Two waste tubes of a liquid instrument must discharge into a wide hose that stays open to the air, or they would siphon a seal dry. This fitting joins them.
- Datum: top of a horizontal steel shelf, 1.5 thick, with a hole of 8.2 that a 3.5 wide slot opens to one side. Both faces can be reached.
- Two plastic tubes, 1.6 outside, come from above and must hang through to 32 below the datum, and stay at that height.
- A soft hose of 7 bore is pushed on from below.
- Air must enter below the shelf and above the hose, whatever the flow.
- Room below the shelf for the fitting: 25.
- No pressure; aqueous and organic solvents drip through.
- 800 pieces a year.

The part is round, small and wet, and 800 a year do not pay for a mould. I turn it from acetal rod in one chucking, barb first, and cut the thread behind the body before parting off.

A 12 mm body bears on the shelf from below and bridges the slot. An M8 x 0.5 thread reaches 4 above the datum and takes a thin panel nut. The top is 4 mm thick, with two holes of 1.55 for the 1.6 tubes, so they are gripped where they are set. They stand 2.4 apart and span 4.0, which leaves air space in the 5 mm bore.

The lower end carries a 7.3 barb for the 7 mm hose, 3 mm long. The body ends 12 below the datum, and a 3 mm hole crosses it, centred 8.5 below the datum. Its upper edge is 5.5 under the shelf, and its lower edge is 2 above the body's end, where the hose stops. The whole reaches 20 below the datum.

A plain neck doesn't stop the hose. The 7 mm bore slides freely up its 6.8, and 10 mm beyond the barb it closes the air hole, so the seal can be siphoned dry. A stop wider than the hose can't pass the nut or the shelf's hole, so the body lies under the shelf and the nut on top.

CAD program (build123d, mm):

```python
"""Waste vent. A nut holds it in a shelf at z = 0, and it grips the waste and purge tubes. Its body stops their wide hose below the cross hole, which lets in air, so that nothing siphons."""

import math
from build123d import *

RELIEF = 2
VENT_L = 20
VENT_BORE = 5
VENT_TUBES = [(-1.2, 0), (1.2, 0)]
VENT_HOLE = (3, -8.5)
VENT_D = 8
SHEET = 1.5  # the shelf
VENT_TOP = 4
VENT_BODY = (12, 12)  # diameter, and reach below z = 0, where it stops the hose
VENT_RELIEF = 1.5
VENT_NECK_D = 6.8
VENT_BARB = (7.3, 3)
CUT = Mode.SUBTRACT
STANDING = (Align.CENTER, Align.CENTER, Align.MIN)
RIGHT = (1, 0, 0)
BACK = (0, 1, 0)


def tan(degrees):
    return math.tan(math.radians(degrees))


def point(axis, level, spot):
    """The point at a level along an axis; spot holds the other two coordinates, in the order x, y, z."""
    return {"x": (level, *spot), "y": (spot[0], level, spot[1]), "z": (*spot, level)}[axis]


def seat(at, way):
    """A place whose z points along way."""
    return Plane(at, x_dir=BACK if abs(way[0]) == 1 else RIGHT, z_dir=way).location


def outline(corners, radius=0):
    """A polygon; a corner's third number is its own radius."""
    with BuildSketch() as sketch:
        with BuildLine():
            Polyline([c[:2] for c in corners], close=True)
        make_face()
        for corner in corners:
            if r := corner[2] if len(corner) > 2 else radius:
                fillet(sketch.vertices().sort_by_distance((*corner[:2], 0))[0], r)
    return sketch.sketch


def rounds(axis, span, d, spots=((0, 0),), mode=Mode.ADD, taper=0):
    length, way = abs(span[1] - span[0]), point(axis, math.copysign(1, span[1] - span[0]), (0, 0))
    with Locations(*(seat(point(axis, span[0], spot), way) for spot in spots)):
        if taper:
            Cone(d / 2, d / 2 - length * tan(taper), length, align=STANDING, mode=mode)
        else:
            Cylinder(d / 2, length, align=STANDING, mode=mode)


def holes(axis, span, d, spots=((0, 0),), sink=0):
    """Holes from the first level to the second; sink is the diameter of a countersink or lead-in at the mouth."""
    rounds(axis, span, d, spots, CUT)
    if sink:
        rounds(axis, (span[0], span[0] + math.copysign((sink - d) / 2, span[1] - span[0])), sink, spots, CUT, 45)


def turned(profile, mode=Mode.ADD):
    """Revolves corners (radius, z) about z."""
    revolve(Plane.XZ * outline(profile), Axis.Z, mode=mode)


def fine_thread(d, root, end, relief=RELIEF):
    """The corners of a threaded shank from its shoulder to its end, with the undercut and the lead-in."""
    way, r = math.copysign(1, end - root), d / 2
    return [(r - 0.4 * relief, root), (r - 0.4 * relief, root + way * relief), (r, root + way * relief), (r, end - way * 0.35 * relief), (r - 0.35 * relief, end)]


neck, low, (body, body_l), (barb, barb_l), (d, z) = VENT_NECK_D / 2, -VENT_L, VENT_BODY, VENT_BARB, VENT_HOLE
with BuildPart() as vent:
    turned([(0, VENT_TOP), *fine_thread(VENT_D, -SHEET, VENT_TOP, VENT_RELIEF)[::-1], (body / 2, -SHEET), (body / 2, 0.4 - body_l), (body / 2 - 0.4, -body_l),
            (neck, -body_l), (neck, low + barb_l), (barb / 2, low + barb_l), (neck - 0.3, low), (0, low)])
    holes("z", (low, 0), VENT_BORE)
    holes("z", (VENT_TOP, 0), 1.55, VENT_TUBES)
    holes("y", (-VENT_D, VENT_D), d, [(0, z)])

result = vent.part
```
